A motor controller sits in a metal case on top of each drone arm. Design the lower half of its clamp, the piece under the tube. The tube is 50.8 mm outside with a 2 mm wall, and has a 6 mm hole in its underside: that is the datum, because the case must not creep along the arm and pull on the motor leads.

The case has four flat ears, 52 mm before and behind the datum and 40 mm to either side. Their undersides lie 0.3 mm above the tube's middle plane, and screws of 4.2 mm come down through them, reaching 12 mm below that plane. The case itself is 70 mm wide. Controller and case are light, but a rotor at up to 2,600 rpm shakes them, in spray and downwash. 16,000 a year.

Half a tube's shape, four screw points and a locating peg make a natural moulding. Glass-filled nylon takes thread-forming screws directly, so there are no nuts to lose.

The trough is 132 mm long with a 2 mm wall, thickened to 4 mm at both ends where it would otherwise spread. Its top edge stops 0.3 mm below the tube's middle plane. With the ears' own 0.3 mm that leaves a gap of 0.6 mm, so the screws clamp the tube before the halves meet.

Under each ear stands a 9.5 mm boss, whose hole ends 13 mm below the middle plane, 1 mm beyond the screw's tip. A rib ties each boss to the trough, and a 2.7 mm flange joins them along the edge. A 5.95 mm peg rises 2 mm into the tube's hole and stops both sliding and turning. Everything draws up or down, so the mould needs no slides.

The part in build123d (millimetres):

```python
"""Controller cradle. x runs outward along the arm from the rotor's axis, z up from the tube's; the datum hole is at x = -162."""

from math import radians, tan
from build123d import *

TUBE_D, TUBE_WALL = 50.8, 2
DRAFT = 1
COVE = 1.3
SPLIT = 0.3  # half of the gap that clamp screws draw across
PEG_D = 6
CASE_X = (-228, -55)
CASE_W = 35
CASE_EARS = [(x, y) for x in (-214, -110) for y in (-40, 40)]
CASE_PEG_X = -162  # the peg, which enters the datum hole in the tube's underside
ADD = Mode.ADD
CUT = Mode.SUBTRACT
Z = Vector(0, 0, 1)


def rect(u0, u1, v0, v1, r=0):
    return [(u0, v0, r), (u1, v0, r), (u1, v1, r), (u0, v1, r)]


def sketch(corners, inset=0):
    """A face through corners (u, v) or (u, v, radius), drawn in by inset."""
    if sum(a[0] * b[1] - a[1] * b[0] for a, b in zip(corners, corners[1:] + corners[:1])) < 0:
        corners = corners[::-1]
    points, moved, radii = [Vector(c[:2]) for c in corners], [], []
    for k, (point, corner) in enumerate(zip(points, corners)):
        a, b = (point - points[k - 1]).normalized(), (points[(k + 1) % len(points)] - point).normalized()
        moved.append(point + Z.cross(a + b) * (inset / (1 + a.dot(b))))
        radii.append(corner[2] - (inset if a.cross(b).Z > 0 else -inset) if len(corner) > 2 and corner[2] else 0)
    with BuildSketch() as face:
        Polygon(*moved, align=None)
        for point, r in zip(moved, radii):
            if r > 0:
                fillet(face.vertices().sort_by_distance(point)[0], r)
    return face.sketch.face()


def pad(corners, start, end, draft=0, on=Plane.XY, inset=0, edge=0, mode=ADD):
    """An extrusion that narrows by its draft toward its end, where its edge may be rounded."""
    h, foot = abs(end - start), Pos(0, 0, start) * sketch(corners, inset)
    with BuildPart() as feature:
        if draft:
            loft([foot, Pos(0, 0, end) * sketch(corners, inset + h * tan(radians(draft)))], ruled=True)
        else:
            extrude(foot, h, dir=Z if end > start else -Z)
        if edge:
            fillet(feature.faces().sort_by(Axis.Z)[-1 if end > start else 0].edges(), edge)
    add(on.location * feature.part, mode=mode)


def turned(profile, on=Plane.XY, arc=360, mode=ADD):
    """A profile (r, z) revolved about the plane's normal."""
    revolve(on.location * (Plane.XZ * sketch(profile)), Axis(on.origin, on.z_dir), arc, mode=mode)


def pins(spots, d, start, end, draft=0, on=Plane.XY, mode=ADD):
    """Round bosses or holes, d across at their start, narrowing by their draft."""
    h, way = abs(end - start), Z if end > start else -Z
    planes = [Plane((u, v, start), z_dir=way) for u, v in spots]
    made = [Solid.make_cone(d / 2, d / 2 - h * tan(radians(draft)), h, p) if draft else Solid.make_cylinder(d / 2, h, p) for p in planes]
    add([on.location * m for m in made], mode=mode)


def upright(edges):
    """Those that run nearly along z."""
    return edges.filter_by(lambda edge: abs((edge % 0.5).Z) > 0.9)


def block(x0, x1, y0, y1, z0, z1, mode=ADD):
    add(Solid.make_box(x1 - x0, y1 - y0, z1 - z0, Plane((x0, y0, z0))), mode=mode)


CENTRE = [(0, 0)]
SIDE = Plane.YZ  # u = y, v = z, normal +x

r, start, end = TUBE_D / 2, CASE_X[0], CASE_EARS[-1][0] + 14
(inner, y), (outer, _) = CASE_EARS[1::2]
flange = [(inner - 9, 1.15 * y, 3), (inner + 9, 1.15 * y, 3), (inner + 9, CASE_W, 2), (outer - 9, CASE_W, 2), (outer - 9, 1.15 * y, 3), (outer + 9, 1.15 * y, 3)]
with BuildPart() as p:
    turned([(0, start - 0.8), (r + 4, start), (r + 4, start + 3), (r + 2, start + 4.8), (r + 2, end - 4.8), (r + 4, end - 3), (r + 4, end), (0, end + 0.8)],
           SIDE.rotated((90, 0, 0)))
    pins(CASE_EARS, 9.6, 3, -15, DRAFT)
    for x, y in CASE_EARS:
        pad(rect(x - 1.25, x + 1.25, y * 0.5, y), 2, -14, DRAFT)
        fillet(upright(p.edges(Select.NEW)).filter_by(lambda edge: abs(edge.center().Y) > r + 5), COVE)
    block(start - 2, end + 2, -50, 50, -SPLIT, 40, CUT)
    pad(flange + [(u, -v, radius) for u, v, radius in reversed(flange)], -SPLIT, -3, 2)
    fillet(p.edges(Select.NEW).filter_by_position(Axis.Z, -3.1, -2.9), 1)
    pins(CASE_EARS, 3.55, 0, -13, 0.7, mode=CUT)
    pins(CENTRE, TUBE_D, start - 2, end + 2, on=SIDE, mode=CUT)
    pins([(CASE_PEG_X, 0)], PEG_D - 0.05, -r - 1, TUBE_WALL - r, DRAFT)

result = p.part
```
